- Middle section of a small servo's housing; carries motor, angle sensor and gear pins. 200,000 a year.
- Datum: base z 0, mid-length x 0. Outside 41 x 20 at seam z 2.8; upper seam z 24.4.
- Motor, x -10.45: 16 across, 16 long, front z 21, boss 5.4 x 1, locating hole 1.7 at y 5.2; 3.8 pinion to z 23.8.
- Sensor, x 10.5: body 13 across, seat z 18.1, M6 bush, tab 0.8 x 1.6 at x 15.9; 11 mm washer and nut, together 2.4 thick.
- Steel pins, 1.5 across: x -0.7 from z 19.4, 30 N sideways; x -10.45 from z 25.4.
- Wheels: 16.8 across at x -0.7, z 22.3 to 23.3; 16.4 at x -10.45 from z 23.7, hollow 7.6 wide up to z 27.1; 17.1 at x 10.5 from z 25.5.
- Circuit board's upper face z 4.6.
- Four 2 mm screws pass at x ±18.2, y ±7.7.
- Top case, located by this part at the upper seam: 17.52 wide inside there; a key on each long wall at x 4.75, 1.1 wide, stands 0.9 inward.
- Lead grommet: 6 x 3 opening centred at z 2.7, +x end.
- Dust, damp air, grease.

The lower seats that set the gear centres belong in one piece, so a 1 mm deck is moulded into the walls. ABS holds size in damp air and is injection moulded, cored from both ends.

The second pin has to stand over the turning pinion. A bridge spans it, with its underside at z 24.1, 0.3 above the pinion. The core that forms this underside reaches up through the motor's bore. The bridge is cut away toward the 16.8 mm wheel, which slides in beside it.

The pins press into 1.48 sockets. The more heavily loaded one is 2.9 deep, in a boss joined to a partition below the deck. A 5.44 bore centres the motor's boss, while the cradle ribs stand 0.12 off the can and leave room for glue.

A well sunk to z 19.3 puts the sensor's nut 0.6 below the first wheel. Ribs end at z 4.6 as ledges for the board. Walls are 1.25 thick at the lower seam, with half a degree of draft.

The part in FreeCAD (millimetres):

```python
"""Middle case."""

import math
import FreeCAD as App
import Part
from FreeCAD import Vector

CASE_L = 41
CASE_W = 20
CORNER_R = 1.2
DRAFT = 0.5
COVER_H = 2.8  # seam of bottom cover and middle case
SEAM = 24.4  # seam of middle case and top case
WALL = 1.25
TOP_WALL = 1.05
LIP_W, LIP_H, LIP_PLAY = 0.9, 0.6, 0.12  # dust lips at both seams, with room for the mouldings to shrink unlike
LIP_GAP = 5.6  # where a wheel comes close to the wall
REGISTER_H, REGISTER_PLAY = 1.6, 0.02  # six tongues on the deck set the top case across
KEY_X, KEY_W = 4.75, 1.1  # a key on each wall sets it lengthwise, between the centre pin and the output
SCREW_X, SCREW_Y = 18.2, 7.7
SCREW_CLEAR_D = 2.2
COLUMN_R = 2.1  # corner columns round the screws
SCREW_PLACES = [(sx * SCREW_X, sy * SCREW_Y) for sx in (-1, 1) for sy in (-1, 1)]
PIN_CENTRES, OUTPUT_CENTRES = 9.75, 11.2
MESH_1 = dict(module=0.3, pinion=10, wheel=55, centres=PIN_CENTRES, shift=0.45, wheel_addendum=0.9)
MESH_2 = dict(module=0.35, pinion=10, wheel=46, centres=PIN_CENTRES, shift=0.25, wheel_addendum=0.85)
MESH_4 = dict(module=0.6, pinion=10, wheel=27, centres=OUTPUT_CENTRES, shift=0.25, wheel_addendum=0.8)
PRESSURE_ANGLE = 20
OUTPUT_X = 10.5
CENTRE_X = round(OUTPUT_X - OUTPUT_CENTRES, 2)
MOTOR_X = CENTRE_X - PIN_CENTRES
LONG_PIN_L = 15.8
SHORT_PIN_L = 9.8
PIN_TOP = 35.2
DECK_SOCKET_D = 1.48
TIP_GAP = 0.25
ROOT_R = 0.3  # inside corners of the mouldings
DECK_Z, DECK_TOP = 21, 22
GEAR_1_Z = 22.3
HAT_Z = 27.1
BRIDGE_D, BRIDGE_ROOM_Z, BRIDGE_TOP, POST_D = 7.4, 24.1, 25.2, 3.1  # carries the short pin over the motor pinion
PAD_D = 3.2
MOTOR_D = 16
MOTOR_BOSS_D = 5.4
MOTOR_PEG_D, MOTOR_PEG_Y, MOTOR_PEG_H = 1.5, 5.2, 1
MOTOR_PLAY, CRADLE_PLAY, RIB_T, PARTITION_Z = 0.02, 0.12, 1, 14  # the boss centres the motor; the cradle leaves room for glue
POT_Z = 18.1
POT_BUSH_D = 6
POT_PLAY = 0.02
POT_TAB_X, POT_TAB_W, POT_TAB_T = 5.4, 1.6, 0.8
WELL_D, WELL_Z = 13.2, 19.3  # sinks the nut below gear 1
BOARD_T = 1
BOARD_PLAY = 0.2
BOARD_Z = COVER_H + LIP_H + BOARD_PLAY
LEDGE_X, LEDGE_REACH = 5, 1.2
LEAD_Z = 2.7
NECK_W = 6
NECK_H = 3


def edges_at(part, z):
    """The edges that lie level at height z."""
    return [e for e in part.Edges if all(abs(v.Z - z) < 0.001 for v in e.Vertexes)]


def lean(height, angle=DRAFT):
    """What a drafted wall moves in over this height."""
    return height * math.tan(math.radians(angle))


def case_size(z, inset=0):
    """Length and width of the case at height z, less a wall."""
    less = 2 * (lean(z - COVER_H) + inset)
    return CASE_L - less, CASE_W - less


def outline(x, y, z, length, width, radius=0):
    """A level rectangle about (x, y), with rounded corners if it has a radius."""
    a, b = length / 2 - radius, width / 2 - radius
    centres = [Vector(x + sx * a, y + sy * b, z) for sx, sy in ((1, 1), (-1, 1), (-1, -1), (1, -1))]
    if not radius:
        return Part.makePolygon(centres + centres[:1])
    arcs = [Part.makeCircle(radius, c, Vector(0, 0, 1), 90 * i, 90 * i + 90) for i, c in enumerate(centres)]
    edges = []
    for i, arc in enumerate(arcs):
        following = arcs[(i + 1) % 4]
        edges += [arc, Part.makeLine(arc.Vertexes[-1].Point, following.Vertexes[0].Point)]
    return Part.Wire(edges)


def drafted(x, y, z, length, width, height, radius=0):
    """A block that narrows away from height z, upward or, with a negative height, downward."""
    less = lean(abs(height))
    end_radius = radius - less if radius else 0
    start = outline(x, y, z, length, width, radius)
    end = outline(x, y, z + height, length - 2 * less, width - 2 * less, end_radius)
    return Part.makeLoft([start, end], True, True)


def corners(z, radius, height):
    """The four corners of the case, each rounded about its screw."""
    reach = 2
    side = 2 * (reach + radius)
    return [
        drafted(x + math.copysign(reach, x), y + math.copysign(reach, y), z, side, side, height, radius)
        for x, y in SCREW_PLACES
    ]


def lips(length, width):
    """Four strips that fit inside a rim of this size, between its corner columns."""
    long, short = 2 * (SCREW_X - COLUMN_R) - 0.6, 2 * (SCREW_Y - COLUMN_R) - 0.6
    x, y = length / 2 - LIP_PLAY, width / 2 - LIP_PLAY
    return [
        Part.makeBox(long, LIP_W, LIP_H, Vector(-long / 2, -y, SEAM)),
        Part.makeBox(long, LIP_W, LIP_H, Vector(-long / 2, y - LIP_W, SEAM)),
        Part.makeBox(LIP_W, short, LIP_H, Vector(-x, -short / 2, SEAM)),
        Part.makeBox(LIP_W, short, LIP_H, Vector(x - LIP_W, -short / 2, SEAM)),
    ]


def involute(angle):
    return math.tan(angle) - angle


def wheel_shift(mesh):
    angle, teeth = math.radians(PRESSURE_ANGLE), mesh["pinion"] + mesh["wheel"]
    working = math.acos(mesh["module"] * teeth / 2 * math.cos(angle) / mesh["centres"])
    return (involute(working) - involute(angle)) * teeth / (2 * math.tan(angle)) - mesh["shift"]


def wheel_tip(mesh):
    return mesh["module"] * (mesh["wheel"] / 2 + wheel_shift(mesh) + mesh["wheel_addendum"])


def pinion_room():
    """The bore in the deck that centres the motor's boss, and the room over it in which the pinion turns."""
    r = MOTOR_BOSS_D / 2 + MOTOR_PLAY
    height = BRIDGE_ROOM_Z - DECK_TOP
    return [
        Part.makeCone(r + 0.3, r, 0.3, Vector(MOTOR_X, 0, DECK_Z)),
        Part.makeCylinder(r, DECK_TOP - DECK_Z - 0.3, Vector(MOTOR_X, 0, DECK_Z + 0.3)),
        Part.makeCone(r, r - lean(height, 3), height, Vector(MOTOR_X, 0, DECK_TOP)),
    ]


def motor_room():
    """The room under the deck, for board, motor and potentiometer."""
    ledge_z, depth = BOARD_Z + BOARD_T, DECK_Z - COVER_H
    length, width = case_size(COVER_H, WALL)
    room = drafted(0, 0, COVER_H, length, width, depth)
    room = room.cut(corners(DECK_Z, COLUMN_R + lean(depth), -depth - 1)).removeSplitter()
    upright = [
        e for e in room.Edges
        if abs(e.Vertexes[-1].Z - e.Vertexes[0].Z) > depth - 0.1
        and (abs(e.CenterOfMass.x) > SCREW_X + 0.5 or abs(e.CenterOfMass.y) > SCREW_Y + 0.5)
    ]
    room = room.makeFillet(ROOT_R + 0.1, upright)
    room = room.makeFillet(ROOT_R, edges_at(room, DECK_Z))
    # Ribs that cradle the motor and bear on the board
    rib_w, rib_l = RIB_T + 0.2, 2
    reach = MOTOR_D / 2 + CRADLE_PLAY + rib_l / 2
    ledge_l = 2 * (WALL + LEDGE_REACH)
    drop = ledge_z - DECK_Z
    ribs = [drafted(MOTOR_X - reach, 0, DECK_Z, rib_l, rib_w, drop)]
    for side in (-1, 1):
        ribs.append(drafted(MOTOR_X, side * reach, DECK_Z, rib_w, rib_l, drop))
        ribs.append(drafted(LEDGE_X, side * CASE_W / 2, DECK_Z, rib_w, ledge_l, drop))
    return room.cut(ribs)


def wheel_room(x, mesh, floor):
    """What a wheel needs free on its way down to the deck."""
    r, height = wheel_tip(mesh) + TIP_GAP, SEAM + REGISTER_H - floor
    return Part.makeCone(r, r + lean(height), height, Vector(x, 0, floor))


half_way, cradle = (COVER_H + SEAM) / 2, MOTOR_D / 2 + CRADLE_PLAY
lip_l, lip_w = case_size(SEAM, TOP_WALL)
rim_y, register_y = lip_w / 2 - LIP_PLAY - LIP_W, lip_w / 2 - REGISTER_PLAY
slot, pocket = KEY_W / 2 + REGISTER_PLAY, SEAM + REGISTER_H - DECK_TOP
tongues = [(MOTOR_X + LIP_GAP / 2, CENTRE_X - LIP_GAP / 2), (CENTRE_X + LIP_GAP / 2, KEY_X - slot), (KEY_X + slot, OUTPUT_X - LIP_GAP / 2 - 0.3)]

middle = drafted(0, 0, COVER_H, CASE_L, CASE_W, SEAM - COVER_H, CORNER_R)
middle = middle.cut(motor_room())

# Partition beside the motor, with the long pin's boss
partition_t = RIB_T + 0.15
boss_h = DECK_Z - (PIN_TOP - LONG_PIN_L) + 1
middle = middle.fuse([
    drafted(MOTOR_X + cradle + partition_t / 2, 0, DECK_Z, partition_t, CASE_W - WALL - 0.4, PARTITION_Z - DECK_Z),
    Part.makeCylinder(PAD_D / 2, boss_h, Vector(CENTRE_X + 0.2, 0, DECK_Z - boss_h)),
    Part.makeCylinder(MOTOR_PEG_D / 2, MOTOR_PEG_H, Vector(MOTOR_X, MOTOR_PEG_Y, DECK_Z - MOTOR_PEG_H)),
    Part.makeCylinder(WELL_D / 2 + RIB_T, DECK_Z - POT_Z, Vector(OUTPUT_X, 0, POT_Z)),
]).removeSplitter()

# Dust lips, and between them the tongues that set the top case
gap_x = MOTOR_X - LIP_GAP / 2
gaps = [
    Part.makeBox(tongues[-1][1] - gap_x, CASE_W, LIP_H, Vector(gap_x, -CASE_W / 2, SEAM)),
    Part.makeBox(4 * WALL, LIP_GAP, LIP_H, Vector(-CASE_L / 2 - 2 * WALL, -LIP_GAP / 2, SEAM)),
]
middle = middle.fuse([strip.cut(gaps) for strip in lips(lip_l, lip_w)]).removeSplitter()
middle = middle.makeChamfer(0.2, [
    e for e in edges_at(middle, SEAM + LIP_H)
    if abs(e.CenterOfMass.x) > lip_l / 2 - 0.2 or abs(e.CenterOfMass.y) > lip_w / 2 - 0.2
])
middle = middle.fuse([
    Part.makeBox(end - start, register_y - rim_y, REGISTER_H, Vector(start, y, SEAM))
    for start, end in tongues
    for y in (rim_y, -register_y)
]).removeSplitter()
middle = middle.makeChamfer(0.3, [
    e for e in edges_at(middle, SEAM + REGISTER_H)
    if abs(e.CenterOfMass.y) > register_y - 0.01 or abs(e.CenterOfMass.x - KEY_X) < slot + 0.01
])

# Gear deck inside its rim, with room for the wheels
deck_l = lip_l - 2 * (LIP_PLAY + LIP_W - lean(pocket, 2 * DRAFT))
deck_w = 2 * (rim_y + lean(pocket, 2 * DRAFT))
deck_room = drafted(0, 0, SEAM + REGISTER_H, deck_l, deck_w, -pocket)
deck_room = deck_room.cut(corners(DECK_TOP, COLUMN_R + lean(pocket), pocket))
middle = middle.cut(deck_room)
middle = middle.cut(wheel_room(MOTOR_X, MESH_2, DECK_TOP))
middle = middle.cut(wheel_room(OUTPUT_X, MESH_4, SEAM + LIP_H))

# Bridge over the motor pinion, open toward gear 1
bridge_h, post_h = BRIDGE_TOP - DECK_TOP, HAT_Z - BRIDGE_ROOM_Z
middle = middle.fuse(Part.makeCone(BRIDGE_D / 2 + lean(bridge_h, 1), BRIDGE_D / 2, bridge_h, Vector(MOTOR_X, 0, DECK_TOP))).removeSplitter()
middle = middle.cut(wheel_room(CENTRE_X, MESH_1, DECK_TOP))
middle = middle.fuse(Part.makeCone(POST_D / 2 + lean(post_h, 1), POST_D / 2, post_h, Vector(MOTOR_X, 0, BRIDGE_ROOM_Z))).removeSplitter()
middle = middle.cut(pinion_room())

# Thrust pad and pin sockets
middle = middle.fuse(Part.makeCylinder(PAD_D / 2, GEAR_1_Z - DECK_TOP, Vector(CENTRE_X, 0, DECK_TOP))).removeSplitter()
for x, mouth_z, pin_l in ((CENTRE_X, GEAR_1_Z, LONG_PIN_L), (MOTOR_X, HAT_Z, SHORT_PIN_L)):
    socket_z = PIN_TOP - pin_l
    middle = middle.cut([
        Part.makeCylinder(DECK_SOCKET_D / 2, mouth_z - socket_z, Vector(x, 0, socket_z)),
        Part.makeCone(DECK_SOCKET_D / 2, DECK_SOCKET_D / 2 + 0.2, 0.2, Vector(x, 0, mouth_z - 0.2)),
    ])

# Well for the potentiometer's nut, with holes for its bush and tab
well_h = DECK_TOP - WELL_Z
tab_l, tab_w = POT_TAB_T + 0.3, POT_TAB_W + 0.1
middle = middle.cut(Part.makeCone(WELL_D / 2, WELL_D / 2 + lean(well_h, 2 * DRAFT), well_h, Vector(OUTPUT_X, 0, WELL_Z)))
middle = middle.cut([
    Part.makeCylinder(POT_BUSH_D / 2 + POT_PLAY, WELL_Z - POT_Z, Vector(OUTPUT_X, 0, POT_Z)),
    Part.makeBox(tab_l, tab_w, WELL_Z - POT_Z, Vector(OUTPUT_X + POT_TAB_X - tab_l / 2, -tab_w / 2, POT_Z)),
])

# Screw holes, cored from both ends
r, wide = SCREW_CLEAR_D / 2 - 0.03, lean(half_way - COVER_H)
for x, y in SCREW_PLACES:
    middle = middle.cut([
        Part.makeCone(r, r + wide, SEAM - half_way, Vector(x, y, half_way)),
        Part.makeCone(r + wide, r, half_way - COVER_H, Vector(x, y, COVER_H)),
    ])

# notch for the grommet
middle = middle.cut(Part.makeBox(4 * WALL, NECK_W, NECK_H, Vector(CASE_L / 2 - 2 * WALL, -NECK_W / 2, LEAD_Z - NECK_H / 2)))

result = middle.removeSplitter()
Part.show(result)
```
